A small sheave that leads a drone's tether upward runs on a bearing held out from a single side plate; this part holds it there. Datum: the plate's inner face, mm.
- Bearing 608: bore 8, 7 wide, inner ring 12.5 outside. Its near face lies 36.5 from the plate, the sheave's middle at 40.
- An M5 screw comes through the plate and the part. A washer and lock nut beyond the bearing clamp its inner ring.
- Load: the tether pulls up to 194 N, the most that the winch's brake holds when the parked drone is jolted, and turns through up to 125° on the sheave, so 344 N across the axle.
- Wet, without maintenance.
- 200 a year, two in each product.

With 344 N acting 40 mm from the plate, the root sees 13.8 N m. An M5 screw alone would bend, so I slip a stiff sleeve over it and let the screw pull the two into one beam. The sleeve is 12 mm outside with a 5.2 mm bore. A plain chamfered foot, 11.4 mm across, would have a section modulus of 139 mm³, which gives 99 MPa. To keep it from lifting off the plate, the screw would have to be tightened to about 8.0 kN, but a stainless M5 of class A2-70 yields at 6.4 kN. So the foot has a flange 28 mm across and 5 mm thick, which 3.8 kN hold down. Just above the flange, 35 mm from the load, the sleeve sees 12.0 N m, and its section modulus of 164 mm³ gives 74 MPa.

At the outer end the sleeve steps down to the bearing's 8 mm bore. The 12 mm shoulder stays inside the 12.5 mm inner ring and can't rub on the seal. The seat is 6.8 mm long, 0.2 mm less than the bearing, so that the washer grips the ring and not the sleeve. A standard M5 washer, 1 mm thick, is too weak for that: the nut is 8 mm across flats and presses inside the ring's 8 mm bore, so at 3.8 kN the washer would dish until it rests on the sleeve. So I have a stiffer one turned from 303 stainless, 12 mm across and 2 mm thick. Plate (4 mm), sleeve, bearing, washer and lock nut (6.2 mm) then add up to 55.7 mm, so I take a screw 60 mm long: one of 55 mm would end inside the nut's locking ring and could work loose.

It's turned from 303 stainless bar, which cuts freely and needs no coating in the wet.

The part in build123d (millimetres):

```python
"""Guide axle."""

from build123d import *

GUIDE_X = 40
SHEAVE_BEARING = (8, 22, 7)  # 608
FOOT_D, FOOT_T = 28, 5  # flange that 3.8 kN in the screw hold down on the plate


def outline(points, radius=0, plane=Plane.XY):
    with BuildSketch(plane) as sketch:
        Polygon(*points, align=None)
        if radius:
            fillet(sketch.vertices(), radius)
    return sketch.sketch


SHEAVE_SEAT = -SHEAVE_BEARING[2] / 2


def axle_profile(length):
    """A sleeve whose shoulder lies at z = 0, with a 608 seat."""
    seat, top = SHEAVE_BEARING[0] / 2, SHEAVE_BEARING[2] - 0.2
    return [(2.6, -length), (5.7, -length), (6, 0.3 - length), (6, 0), (seat, 0), (seat, top - 0.3), (seat - 0.3, top), (2.6, top)]


GUIDE_AXLE_L = GUIDE_X + SHEAVE_SEAT
profile = axle_profile(GUIDE_AXLE_L)
rim, top = FOOT_D / 2, FOOT_T - GUIDE_AXLE_L
profile[1:3] = [(rim, -GUIDE_AXLE_L), (rim, top - 0.3), (rim - 0.3, top), (6, top)]  # the flange in place of the plain foot, without a chamfer where it bears

with BuildPart() as body:
    revolve(outline(profile, plane=Plane.XZ), Axis.Z)

result = body.part
```
